We need the top electronics shelf in a robot's tower; it also holds parts of the skin. Build quantity is 150 a year.

Datum: the tower's centre, x toward the back, heights from the floor. Two front posts, 20 square, have their rear faces at x −90, y ±200. An 80 wide central profile has its front face at x 55, with slots at y ±30. All are cross-drilled for M5 at height 916. Lift belts and a pulley run beside the profile, at y ±55 to ±75, and reach forward to x 46; the shelf must keep clear of them.

The shelf carries a computer (48 × 128, centred at −50, −122), a reader (80 × 140, at 0, 18) and a router (80 × 100, at 0, 142), 1.3 kg in all, with M4 threads in their undersides 12 in from two opposite corners: the one with the lowest x and y, and the one with the highest.

Side panels need M4 fixings at x −55 and 125, height 892, on faces at y ±233. The shell needs one per side at x 38, height 906, y ±244, on a face turned 3° toward the front. Cables pass up the front and need tying. The shelf goes in from above.

With only 1.3 kg to carry, the shelf's real work is to hold faces in the right places, so one folded sheet is enough: 2.28 mm 5052, laser-cut and bent.

The floor is at 930. A 24 deep flange turns down at the front against the posts and another at the back against the central profile, with screws at 916. Both stiffen the floor, and the shelf can drop in between the uprights. The rear screws are driven from the front, so each has a Ø5.5 hole opposite it in the front flange for the driver. Three more holes on each side take cable ties.

The floor has a narrow wing on each side, out to x 139, to reach the rear panel fixings. Four tabs, 28 wide, turn down to the panels, and two of 38 to the shell. All six have holes for clinch nuts, since nobody can hold a nut behind them. The three units are screwed on from below through Ø4.5 holes.

CAD program (CadQuery, mm):

```python
"""Computer tray."""

import math
import cadquery as cq

SHEET = 2.28
PLASTIC, LAP_T = 3, 2
CLEAR = {4: 4.5, 5: 5.5}
CLINCH_HOLE = 5.4
BEND_R = 2.5
COMPUTER_TRAY_Z = 930
WALL = 3
CHEST_Z = 882
BODY_HALF = 250
SIDE_DRAFT = 3
RIDGE_X = 56
RIDGE_LEAN = 4.5
UPPER_SCREW = (38, 906)
BAND_HALF = 236
BAND_SCREW_X = (-55, 125)
BAND_SCREW_Z = 892
CELL = 20
SPINE_X = 65
FRONT_POST_X = -100
POST_Y = 200
SPINE_FRONT = SPINE_X - CELL / 2
SPINE_HALF = 2 * CELL
SPINE_BORES = (-30, -10, 10, 30)
TRAY_FRONT, TRAY_FLANGE, TRAY_SCREW_DROP = FRONT_POST_X + CELL / 2, 24, 14
SHELL_TAB = (-31, 7)
BAND_TAB = (28, 9)
TIE_Y = (70, 110, 150)
UNITS = {
    "Computer": ((48, 128), (-50, -122)),
    "RFID reader": ((80, 140), (0, 18)),
    "Router": ((80, 100), (0, 142)),
}
UNIT_HOLE_IN = 12
FAR = 400  # past every face of the body, across it

DRAFT = -math.tan(math.radians(SIDE_DRAFT))
SIDE_WAY = cq.Vector(DRAFT, 1, DRAFT * math.tan(math.radians(RIDGE_LEAN)))


def bent(start, corner, end):
    """The section of a bent strip: one face follows the points, and the metal lies to their left, inside the bend."""
    start, corner, end = [cq.Vector(*p) for p in (start, corner, end)]
    a, b = (corner - start).normalized(), (end - corner).normalized()
    left_a, left_b = cq.Vector(-a.y, a.x), cq.Vector(-b.y, b.x)
    inside = corner + (left_a + left_b) * (SHEET / (1 + left_a.dot(left_b)))
    points = [start, corner, end, end + left_b * SHEET, inside, start + left_a * SHEET, start]
    return (
        cq.Sketch()
        .polygon([p.toTuple() for p in points])
        .vertices(cq.selectors.NearestToPointSelector(inside.toTuple()))
        .fillet(BEND_R)
        .reset()
        .vertices(cq.selectors.NearestToPointSelector(corner.toTuple()))
        .fillet(BEND_R + SHEET)
        .reset()
    )


def side_y(x, z):
    """Half the width over the frame's tabs, which lie inside the shell and a 2 mm strip behind its seam."""
    inset = (WALL + LAP_T) * SIDE_WAY.Length
    return BODY_HALF - inset - SIDE_WAY.x * (x - RIDGE_X) - SIDE_WAY.z * (z - CHEST_Z)


def shell_tab(top, x, z):
    """A tab bent down against the strip behind the shell's seam, on the +y side."""
    angle = math.radians(SIDE_DRAFT)
    c, s = math.cos(angle), math.sin(angle)

    def shell_at(level):
        """Where the tab's face lies at another level, as seen from the place under the screw."""
        return (side_y(x, level) - side_y(x, z)) * c, level

    under_screw = cq.Plane(origin=(x, side_y(x, z), 0), xDir=(-s, c, 0), normal=(c, s, 0))
    on_tab = cq.Plane(origin=(x, side_y(x, z), z), xDir=(c, s, 0), normal=SIDE_WAY.toTuple())
    hole = cq.Workplane(on_tab).circle(CLINCH_HOLE / 2).extrude(4, both=True)
    return (
        cq.Workplane(under_screw)
        .workplane(offset=SHELL_TAB[0])
        .placeSketch(bent(shell_at(z - 11), shell_at(top), (-36, top)))
        .extrude(SHELL_TAB[1] - SHELL_TAB[0])
        .cut(hole)
    )


def tray(level, shell_screw, band_z):
    """A shelf between the front posts and the spine, with tabs for the shell and the band, and holes in its front for cable ties."""
    front, back, top, edge = TRAY_FRONT + 8, SPINE_FRONT - 13, level + SHEET, BAND_HALF - PLASTIC
    wing = BAND_SCREW_X[1] + BAND_TAB[0] / 2
    half = [(front, 0), (back, 0), (back, POST_Y - 22), (wing, POST_Y + 5), (wing, edge - 8), (front, edge - 8)]
    shelf = cq.Workplane("XY", origin=(0, 0, level)).polyline(half).close().extrude(SHEET)
    shelf = shelf.union(shell_tab(top, *shell_screw))

    # tabs for the band
    section = bent((edge, band_z - BAND_TAB[1]), (edge, top), (edge - 20, top))
    for at in BAND_SCREW_X:
        shelf = shelf.union(
            cq.Workplane("YZ", origin=(at, 0, 0)).placeSketch(section).extrude(BAND_TAB[0] / 2, both=True)
        )
    shelf = shelf.cut(
        cq.Workplane("XZ", origin=(0, edge, 0))
        .pushPoints([(at, band_z) for at in BAND_SCREW_X])
        .circle(CLINCH_HOLE / 2)
        .extrude(4, both=True)
    )

    # flanges on the front posts and the spine
    front_flange = bent((front + 5, top), (TRAY_FRONT, top), (TRAY_FRONT, level - TRAY_FLANGE))
    spine_flange = bent((SPINE_FRONT, level - TRAY_FLANGE), (SPINE_FRONT, top), (back - 5, top))
    for section, reach in ((front_flange, POST_Y + 12), (spine_flange, SPINE_HALF)):
        shelf = shelf.union(cq.Workplane("XZ").placeSketch(section).extrude(-reach))
    shelf = shelf.cut(
        cq.Workplane("YZ")
        .pushPoints([(y, level - TRAY_SCREW_DROP) for y in (SPINE_BORES[-1], *TIE_Y, POST_Y)])
        .circle(CLEAR[5] / 2)  # the hole opposite each spine screw lets a driver through
        .extrude(FAR, both=True)
    )
    return shelf.mirror("XZ", union=True)


def unit_holes(name):
    (long, wide), (x, y) = UNITS[name]
    return [(x + k * (long / 2 - UNIT_HOLE_IN), y + k * (wide / 2 - UNIT_HOLE_IN)) for k in (-1, 1)]


COMPUTER_TRAY_SCREWS = unit_holes("Computer") + unit_holes("RFID reader") + unit_holes("Router")

screw_holes = (
    cq.Workplane("XY", origin=(0, 0, COMPUTER_TRAY_Z))
    .pushPoints(COMPUTER_TRAY_SCREWS)
    .circle(CLEAR[4] / 2)
    .extrude(5, both=True)
)

result = tray(COMPUTER_TRAY_Z, UPPER_SCREW, BAND_SCREW_Z).cut(screw_holes)
```
